- Job: tow a shopping basket, stay raised when released, and fold back round the basket's rim for stacking.
- Datum: the pivot axis, on the basket's centre plane.
- Pivots: 14 mm holes in two upright walls 4.6 mm thick, outer faces 327 mm apart. Behind each wall there is 4.6 mm of room, open from below.
- Folded: it passes round a collar that ends 426.5 mm behind the axis and 162 mm to each side, with 65 mm corners. It lies on a ledge 14.5 mm below the axis and stays less than 12.5 mm above it. Free width is 180 mm to each side.
- Raised: it leans forward on two stops of 20 mm radius, centred 43.5 mm ahead of the axis and 5.3 mm below it, and should rest 35 to 45° above level.
- Load: a brief 50 N downward on the grip. Steering must not pull the pivots apart.
- Quantity: 50,000 a year.

The handle is a single U in PP, injection moulded lying flat. It reaches 441.5 mm, just enough to pass the collar with a 13.5 mm wide grip. Its 22 mm depth fits between ledge and rim, and sets the raised angle at 38°.

The section is a channel with 4 mm walls and 2.4 mm cross ribs, closer together in the grip. The push bends each arm most at its stop: 20 N x 404 mm = 8 N·m, or about 13 MPa. PP yields at about 28 MPa in a short test, but would creep under a lasting load.

The pegs are solid-rimmed journals of 13.6 mm, cored from the side that bears no load. The room behind the wall is too shallow for snap wings, so each peg has a groove for a 1.1 mm E-clip and a 2 mm head. It ends 1.2 mm short of the wall behind.

The model, in FreeCAD:

```python
"""Pull handle."""

from math import atan2, cos, degrees, pi, radians, sin, sqrt, tan

import FreeCAD as App
import Part
from FreeCAD import Vector

DRAFT = 1
RIB_DRAFT = 0.6
END_BOW = 600
PULL_IN, PULL_OUT, PULL_H, PULL_R, PULL_WALL = (428, 164, 67), (441.5, 178, 81), 22, 3.5, 4
PULL_POCKET, PULL_POCKETS, HANDLE_RIB = 28.5, 8, 2.4
ARM_POCKET, ARM_POCKETS = 37.5, 11
PEG_HOLE = 14
PEG_PLAY = 0.4
PULL_PEG_L = 5.5
PEG_WALL, PEG_END, PEG_HEAD, PEG_CHAMFER = 4, 2, 2, 0.8
PEG_CLIP = (9, 18.5, 1.1)  # groove, outside and thickness of the E-clip DIN 6799 size 9


def both_sides(values):
    return sorted({s * v for v in values for s in SIDES})


def clip_groove(root, outside, thickness):
    """Diameter and width of a DIN 6799 groove, inside its tolerance."""
    return root - 0.05, thickness + 0.08


SIDES, FAR = (-1, 1), 400
PEG_D = PEG_HOLE - PEG_PLAY
ORIGIN, Y_AXIS, Z_AXIS = Vector(0, 0, 0), Vector(0, 1, 0), Vector(0, 0, 1)


def u_outline(half_l, half_w, r, inset, start, z=0):
    """Straight sides from x = start, round corners and a bowed end; the last edge closes the start."""
    half_l, half_w, r, bow = (size - inset for size in (half_l, half_w, r, END_BOW))
    bow_x = half_l - bow
    x = bow_x + sqrt((bow - r) ** 2 - (half_w - r) ** 2)
    end_x = bow_x + (x - bow_x) * bow / (bow - r)
    end_y = (half_w - r) * bow / (bow - r)
    # halfway round a corner
    turn = (atan2(half_w - r, x - bow_x) + pi / 2) / 2
    mid_x = x + r * cos(turn)
    mid_y = half_w - r + r * sin(turn)
    p = [
        Vector(px, py, z)
        for px, py in [
            (start, -half_w),
            (x, -half_w),
            (mid_x, -mid_y),
            (end_x, -end_y),
            (half_l, 0),
            (end_x, end_y),
            (mid_x, mid_y),
            (x, half_w),
            (start, half_w),
        ]
    ]
    curves = [
        Part.LineSegment(p[0], p[1]),
        Part.Arc(p[1], p[2], p[3]),
        Part.Arc(p[3], p[4], p[5]),
        Part.Arc(p[5], p[6], p[7]),
        Part.LineSegment(p[7], p[8]),
        Part.LineSegment(p[8], p[0]),
    ]
    return [curve.toShape() for curve in curves]


def drafted(size, inset, start, z0, z1, angle):
    """A prism that narrows upward from its plan at z0."""
    shift = (z1 - z0) * tan(radians(angle))
    bottom = Part.Wire(u_outline(*size, inset, start, z0))
    top = Part.Wire(u_outline(*size, inset + shift, start + shift, z1))
    return Part.makeLoft([bottom, top], True, True)


def rectangle(length, width, r, z):
    """A rectangle about the Z axis, with round corners unless r is 0."""
    x, y = length / 2 - r, width / 2 - r
    corners = [Vector(x, y, z), Vector(-x, y, z), Vector(-x, -y, z), Vector(x, -y, z)]
    if r == 0:
        return Part.makePolygon(corners + corners[:1])
    arcs = [
        Part.makeCircle(r, corner, Z_AXIS, 90 * i, 90 * (i + 1))
        for i, corner in enumerate(corners)
    ]
    edges = []
    for arc, following in zip(arcs, arcs[1:] + arcs[:1]):
        edges += [arc, Part.makeLine(arc.Vertexes[-1].Point, following.Vertexes[0].Point)]
    return Part.Wire(edges)


def tapered(length, width, height, r=0):
    """A block on z = 0 that narrows upward by RIB_DRAFT."""
    shift = height * tan(radians(RIB_DRAFT))
    bottom = rectangle(length, width, r, 0)
    top = rectangle(length - 2 * shift, width - 2 * shift, r - shift if r else 0, height)
    return Part.makeLoft([bottom, top], True, True)


def along(edges, s):
    """Point and direction at the distance s along a chain of edges."""
    for edge in edges:
        if s <= edge.Length:
            break
        s -= edge.Length
    t = edge.getParameterByLength(s)
    return edge.valueAt(t), edge.tangentAt(t)


# A solid U about the pivot axis Y
start = -PULL_H / 2 - 1
r = PULL_H / 2
low, high = Vector(0, -FAR, -r), Vector(0, -FAR, r)
far_low, far_high = Vector(2 * FAR, -FAR, -r), Vector(2 * FAR, -FAR, r)
side = Part.Face(Part.Wire([
    Part.Arc(low, Vector(-r, -FAR, 0), high).toShape(),
    Part.makeLine(high, far_high),
    Part.makeLine(far_high, far_low),
    Part.makeLine(far_low, low),
])).extrude(Vector(0, 2 * FAR, 0))
half = (
    drafted(PULL_OUT, 0, start, 0, PULL_H, DRAFT)
    .cut(drafted(PULL_IN, 0, start - 1, 0, PULL_H, -DRAFT))
    .common(side)
)
grip_edges = [
    e for e in half.Edges
    if e.CenterOfMass.x > FAR
    and abs(e.CenterOfMass.y) < 1
    and abs(e.CenterOfMass.z - PULL_H / 2) < 1
]
half = half.makeFillet(PULL_R, grip_edges)
pull = half.fuse(half.mirror(ORIGIN, Z_AXIS)).removeSplitter()

# pegs with flared roots; an E-clip under each head keeps the arm on
r, root = PEG_D / 2, PULL_IN[1]
groove_d, groove_w = clip_groove(*PEG_CLIP)
neck = root - PULL_PEG_L
head = neck - groove_w
profile = [
    Vector(x, y, 0)
    for x, y in [
        (0, root + PEG_PLAY),
        (r + 2 * PEG_PLAY, root + PEG_PLAY),
        (r, root - PEG_PLAY),
        (r, neck),
        (groove_d / 2, neck),
        (groove_d / 2, head),
        (r, head),
        (r, head - PEG_HEAD + PEG_CHAMFER),
        (r - PEG_CHAMFER, head - PEG_HEAD),
        (0, head - PEG_HEAD),
    ]
]
peg = Part.Face(Part.makePolygon(profile + profile[:1])).revolve(ORIGIN, Y_AXIS, 360)
pull = pull.fuse([peg, peg.mirror(ORIGIN, Y_AXIS)])

# each is cored from the side that bears no load
flare = PULL_H * tan(radians(RIB_DRAFT))
core_l = PULL_PEG_L - PEG_END + PEG_PLAY
peg_core = tapered(
    2 * (r - PEG_WALL + flare), core_l + 2 * flare, PULL_H, PEG_WALL / 4 + flare
)
pull = pull.cut([
    peg_core.translated(Vector(0, s * (root + PEG_PLAY - core_l / 2), r - PEG_WALL - PULL_H))
    for s in SIDES
])

# The groove of the U, open to +z, less a cross rib at each distance from the middle of the grip
stations = [PULL_POCKET * i for i in range(PULL_POCKETS // 2 + 1)]
stations += [stations[-1] + ARM_POCKET * (i + 1) for i in range(ARM_POCKETS)]
r = PULL_H / 2 - PULL_WALL
room = drafted(PULL_OUT, PULL_WALL, PULL_WALL / 2, -r, PULL_H, -RIB_DRAFT).cut(
    drafted(PULL_IN, -PULL_WALL, start, -r, PULL_H, RIB_DRAFT)
)
middle = u_outline(*[(a + b) / 2 for a, b in zip(PULL_IN, PULL_OUT)], 0, PULL_WALL / 2)[:-1]
middle_l = sum(edge.Length for edge in middle)
ribs = []
for s in both_sides(stations):
    spot, tangent = along(middle, middle_l / 2 + s)
    rib = tapered(HANDLE_RIB, PULL_H, 2 * PULL_H)
    rib.Placement = App.Placement(
        Vector(spot.x, spot.y, -r),
        App.Rotation(Z_AXIS, degrees(atan2(tangent.y, tangent.x))),
    )
    ribs.append(rib)
room = room.cut(ribs)
pull = pull.cut(room)

# a full wall backs each peg, and the eye behind it is cored from below
eye_l, eye_w = r - PULL_WALL / 2, PULL_OUT[1] - PULL_IN[1] - 2 * PULL_WALL
eye = tapered(eye_l + 2 * flare, eye_w + 2 * flare, PULL_H)
top_edges = [e for e in eye.Edges if e.CenterOfMass.z > PULL_H - 1]
eye = eye.makeFillet(PULL_WALL, [min(top_edges, key=lambda e: e.CenterOfMass.x)])
pull = pull.cut([
    eye.translated(Vector(-r + eye_l / 2, s * (PULL_IN[1] + PULL_WALL + eye_w / 2), r - PULL_H))
    for s in SIDES
])

result = pull
Part.show(result)
```
